- Bottom half of a quadcopter's removable battery pack, with the means to hold the pack in the craft.
- Datum: ground under the craft's middle; x right, y forward, z up.
- Upper case: meets the tray at z 21.5, outline 31.3 wide, y −73.1 to 8.5; joined for good.
- Contents: two stacked cells, 28 x 60 x 8 each, rear end y −67.6; board 28 x 13.4 x 0.8, centre y 0.6, underside z 20.7; its USB socket's flare, 8 wide at x 9.5, dips to z 21.25 at the front.
- Craft: rails carry the pack at z 18.2; it leaves rearward. A wall's front face at y −68.2 has a gap 10.6 wide, from z 13.95 to 18.3. A finger reaches in from below behind it.
- Release by at most 8 N; no tools, hundreds of swaps.
- The cells must stay fully covered.
- 100,000 a year.

A latch cut out of the floor would bare the cells. So the floor stays whole, and the latch is a separate tongue under it, 10 mm wide, rooted at y = −47 and running back to the tail. A mould slide from the rear forms the gap between them.

The barb hangs 1.5 mm below the wall's edge. The tongue tapers from 2.2 mm at the root to 1.6 at the tip, which spreads the bending. Lifting the barb clear takes about 5 N at the tip and stresses the root to 5 x 28 / 8.1 = 17 MPa, fit for repeated use in ABS. Three keels ahead of the root spread its moment along the 1 mm floor. A small lip at the tip gives the finger its hold.

Inside, ledges carry the board at z = 20.7, and a cross rib keeps the cells off it. Four tongues above the rim locate the case for ultrasonic welding. The rim is notched for the USB flare, and the front lower edge is bevelled to find the rails.

A flat rim would have no bead to start the melt, and the weld would be weak. So the rim is moulded 0.1 mm below the joint, at z = 21.4, and carries a bead 0.35 mm high, 0.5 wide at its foot and 0.1 at its tip. The bead's section, 0.3 x 0.35 = 0.105 mm², melts to fill that 0.1 across the 1 mm rim. The bead stops at the front from x = −4.7 to 14, where the pack's power socket and the USB socket cross the rim; there the rim stays 0.1 mm clear of the case.

CAD program (build123d, mm):

```python
"""Pack tray."""

from functools import cache
from math import cos, radians, sin, tan
from build123d import *

ROOF = 1.4
THIN = 1.0  # ribs, covers and inner mouldings
DRAFT = 1.0
RIB_DRAFT = 0.6
SHUT_OFF = 3.0
PLAY = 0.3  # between mouldings that slide or nest
SEAM = [(-90, 16), (-30, 16), (-2, 38), (34, 38), (85, 33)]  # (y, z) of the joint between the craft's upper and lower shells
TAIL = [(24.5, -46, 90, 6, 0), (23, -62, 50, 8, 0), (21.3, -73.7, 2.5, 10, 0), (0, -74.2, 200, 10.5, 0)]
PACK_Z = 18.3
PACK_SPLIT = 21.5
PACK_W = 31.3
PACK_FRONT = 8.5
TONGUE_H = 1.2
WELD_BEAD, WELD_FILM = (0.5, 0.1, 0.35), 0.1  # foot, tip and height of the energy director on the rim; the film that it melts to
RIM_Z = PACK_SPLIT - WELD_FILM  # the rim as moulded
SOCKET_W = 8.4  # the pack's power socket, at x = 0
LATCH_W, LATCH_ROOT, LATCH_TIP, LATCH_KEEL, BARB = 10, -47, -75.3, -33, 1.5
LATCH_TOP, LATCH_BOTTOM = [(LATCH_TIP, 15.6), (LATCH_ROOT, 16.7)], [(LATCH_TIP, 14), (LATCH_ROOT, 14.5)]  # (y, z)
CATCH_Y = -68.2
CATCH_Z = 13.95
GRIP_LIP = 1.1
LATCH_GAP = 0.4
PACK_BOARD, PACK_BOARD_Y, PACK_BOARD_Z = (28, 13.4, 0.8), 0.6, 20.7
USB_X = 9.5
USB_FLARE = (8, 0.6, 2.95)


def between(rows, at, column=1):
    """A column of a table, read on the straight line between its rows."""
    a, b = next((a, b) for a, b in zip(rows, rows[1:]) if a[0] <= at <= b[0])
    return a[column] + (b[column] - a[column]) * (at - a[0]) / (b[0] - a[0])


def outline(corners, z=0):
    """A level face through corners (x, y) or (x, y, radius)."""
    points, bends = [Vector(c[0], c[1], z) for c in corners], []
    for k, (p, corner) in enumerate(zip(points, corners)):
        back, on = points[k - 1] - p, points[(k + 1) % len(points)] - p
        if len(corner) < 3 or not corner[2]:
            bends.append((p,))
            continue
        half = radians(back.get_angle(on)) / 2
        run = min(corner[2] / tan(half), 0.48 * back.length, 0.48 * on.length)
        back, on = back.normalized(), on.normalized()
        bends.append((p + back * run, p + (back + on).normalized() * run * (1 - sin(half)) / cos(half), p + on * run))
    edges = []
    for bend, following in zip(bends, bends[1:] + bends[:1]):
        edges += [Edge.make_three_point_arc(*bend)] if len(bend) > 1 else []
        edges.append(Edge.make_line(bend[-1], following[0]))
    face = Face(Wire(edges))
    return face if face.normal_at().Z > 0 else -face


def bars(spans, z, r=0):
    """Rectangles, each from x0 to x1 and y0 to y1."""
    return Sketch([outline([(x0, y0, r), (x1, y0, r), (x1, y1, r), (x0, y1, r)], z) for x0, x1, y0, y1 in spans])


def across(spans):
    """Rectangles on the right, and their mirror images."""
    return [span for x0, x1, y0, y1 in spans for span in ((x0, x1, y0, y1), (-x1, -x0, y0, y1))]


def side_view(corners, x):
    """An upright face at x through corners (y, z)."""
    return Plane.YZ.offset(x) * outline(corners)


def pack_plan(z, inset=0):
    """The pack's outline at height z; its rear face lies flush with the tail."""
    x, y, _, lean, _ = TAIL[-1]
    shrink = inset + abs(z - PACK_SPLIT) * tan(radians(DRAFT))
    rear = y + 0.1 + (max(z, PACK_SPLIT) - SEAM[0][1]) * tan(radians(lean)) + (inset if z >= PACK_SPLIT else shrink)
    half, front, r = PACK_W / 2 - shrink, PACK_FRONT - shrink, 1.5 - inset
    return outline([(half, front, r), (half, rear + 0.45, r), (0, rear, 200), (-half, rear + 0.45, r), (-half, front, r)], z)


def latch_gap(rear):
    """The side of the gap between the tray's whole floor and the latch, from the latch's root back to rear. Both faces have draft for a slide."""
    (tip, low), (_, high) = LATCH_TOP
    share = (LATCH_ROOT - rear) / (LATCH_ROOT - tip)
    floor = [(LATCH_ROOT, PACK_Z - PLAY), (pack_plan(PACK_Z).bounding_box().min.Y + 1, PACK_Z)]
    return [(LATCH_ROOT, high), *floor, (rear, PACK_Z + PLAY * share), (rear, high + (low - high) * share)]


@cache
def usb_sill():
    """Room in the tray's rim for the flare of the USB socket."""
    with BuildPart() as sill:
        half = (USB_FLARE[0] + PLAY) / 2
        extrude(bars([(USB_X - half, USB_X + half, PACK_FRONT - THIN - 0.1, PACK_FRONT + 1)], PACK_SPLIT - 0.45), amount=0.45, taper=-SHUT_OFF)
    return sill.part


def weld_bead():
    """The energy director along the middle of the rim; it leaves out the two sockets."""
    foot, tip, height = WELD_BEAD
    with BuildPart() as bead:
        for way, mode in ((-1, Mode.ADD), (1, Mode.SUBTRACT)):
            loft([Pos(0, 0, z - WELD_FILM) * pack_plan(PACK_SPLIT, (THIN + way * width) / 2) for z, width in ((0, foot), (height, tip))], ruled=True, mode=mode)
        extrude(bars([(-SOCKET_W / 2 - 0.5, USB_X + USB_FLARE[0] / 2 + 0.5, PACK_FRONT - 2 * THIN, PACK_FRONT + 1)], RIM_Z), amount=1, taper=-SHUT_OFF, mode=Mode.SUBTRACT)
    return bead.part


def pack_latch():
    """A tapered arm under the tray, with its barb and the lip that a finger hooks."""
    catch, barb, under, root = CATCH_Y + LATCH_GAP, CATCH_Z - BARB, lambda y: (y, between(LATCH_BOTTOM, y)), LATCH_ROOT + 2
    lip = [(LATCH_TIP, LATCH_BOTTOM[0][1] - GRIP_LIP), (LATCH_TIP + 1.2, LATCH_BOTTOM[0][1] - GRIP_LIP), under(LATCH_TIP + 1.5)]
    gap = latch_gap(LATCH_TIP)
    side = [LATCH_TOP[0], *lip, under(catch), (catch, barb), (catch + 0.6, barb), under(catch + 4), (root, LATCH_BOTTOM[1][1]), (root + 0.2, PACK_Z), gap[2], gap[1], (*gap[0], 0.5)]
    keel = lambda x: bars([(x - ROOF / 2, x + ROOF / 2, root - 1, LATCH_KEEL + 1)], PACK_Z)
    with BuildPart() as keels:  # they spread the latch's moment along the floor
        for x in (ROOF / 2 - LATCH_W / 2, 0, LATCH_W / 2 - ROOF / 2):
            extrude(keel(x), amount=barb - PACK_Z, taper=DRAFT)
        extrude(side_view([(root, LATCH_BOTTOM[1][1]), (LATCH_KEEL, PACK_Z), (root, PACK_Z)], 0), amount=LATCH_W, both=True, mode=Mode.INTERSECT)
    with BuildPart() as latch:
        extrude(bars([(-LATCH_W / 2, LATCH_W / 2, LATCH_TIP - 1, LATCH_KEEL)], PACK_Z), amount=barb - PACK_Z - 1, taper=DRAFT)
        extrude(side_view(side, 0), amount=LATCH_W, both=True, mode=Mode.INTERSECT)
        add(keels.part)
    return latch.part


with BuildPart() as tray:
    loft([pack_plan(PACK_Z), pack_plan(RIM_Z)], ruled=True)
    extrude(side_view([(PACK_FRONT - 1.2, PACK_Z), (PACK_FRONT, PACK_Z + 0.7), (PACK_FRONT, PACK_Z)], 0), amount=PACK_W, both=True, mode=Mode.SUBTRACT)  # lead-in
    loft([pack_plan(PACK_Z + THIN, THIN), pack_plan(PACK_SPLIT, THIN)], ruled=True, mode=Mode.SUBTRACT)
    rear, inner = PACK_BOARD_Y - PACK_BOARD[1] / 2 - 0.15, PACK_W / 2 - THIN - 0.08
    extrude(bars(across([(PACK_BOARD[0] / 2 - 1, PACK_W / 2 - 0.5, rear, PACK_FRONT - 0.5)]), PACK_Z + THIN), amount=PACK_BOARD_Z - PACK_Z - THIN)  # ledges for the board
    extrude(bars([(-PACK_W / 2 + 0.5, PACK_W / 2 - 0.5, rear - THIN, rear)], PACK_Z + THIN), amount=RIM_Z - PACK_Z - THIN)
    end = pack_plan(PACK_SPLIT + TONGUE_H, THIN).bounding_box().min.Y + 0.55
    tongues = across([(inner - 1.5, inner, rear - THIN, rear), (inner - 4, inner, end, end + THIN)])  # they locate the case for welding
    extrude(bars(tongues, PACK_SPLIT + TONGUE_H), amount=PACK_Z + THIN - PACK_SPLIT - TONGUE_H, taper=-RIB_DRAFT)
    add(pack_latch())
    add(weld_bead())
    add(usb_sill(), mode=Mode.SUBTRACT)

result = tray.part
```
